Four rollers turn the main tracks round the nose of a 13 kg stair-climbing robot, two on each side. Each runs on a fixed stainless axle of 7.96 mm diameter, between two plates 39 mm apart. The track's inner face has to pass 16 mm from the axle's centre. The belt is 50 mm wide, and guide lugs 3 mm high along both its edges leave 41 mm clear between them.

The belt runs at up to 1.26 m/s. When the nose drops onto a step, one roller may take the weight of robot and payload, about 160 N. Water, grit and mud get in, and nobody will grease it. Keep it light, since it sits at the far end of the robot. 1,600 a year.

With no grease and plenty of grit, I want one plain piece that is its own bearing. Acetal runs dry on stainless steel, doesn't rust and hardly takes up water. Ball bearings would add seals and eight more parts per robot.

The roller is 32 mm across, as the belt's path asks, and 38 mm wide. That leaves 0.5 mm to each plate and 1.5 mm to each row of lugs. The bore is 8.1 mm, a loose fit with 0.14 mm of play, which still turns when the plastic shrinks in the cold: 40 degrees of cooling take up about 0.03 mm, and heat widens the bore. Under 160 N the bore sees 160 / (8.1 x 38) = 0.5 MPa. Wear in grit is to be tested.

It is turned and reamed from rod. Six 7.5 mm holes on a 20 mm circle then go right through, which takes out about a third of the weight. They leave a rim and a hub each a little over 2 mm thick, with 2.5 mm spokes between.

The part in CadQuery (millimetres):

```python
"""Nose roller."""

import cadquery as cq

LEAD_IN = 0.4

ROLLER_R = 16

result = (
    cq.Workplane("XY")
    .circle(ROLLER_R)
    .circle(4.05)
    .extrude(19, both=True)
    .faces("<Z or >Z")
    .edges("%CIRCLE")
    .chamfer(LEAD_IN)
    .faces(">Z")
    .workplane(origin=(0, 0, 0))
    .polarArray(10, 0, 360, 6)
    .hole(7.5)
)
```
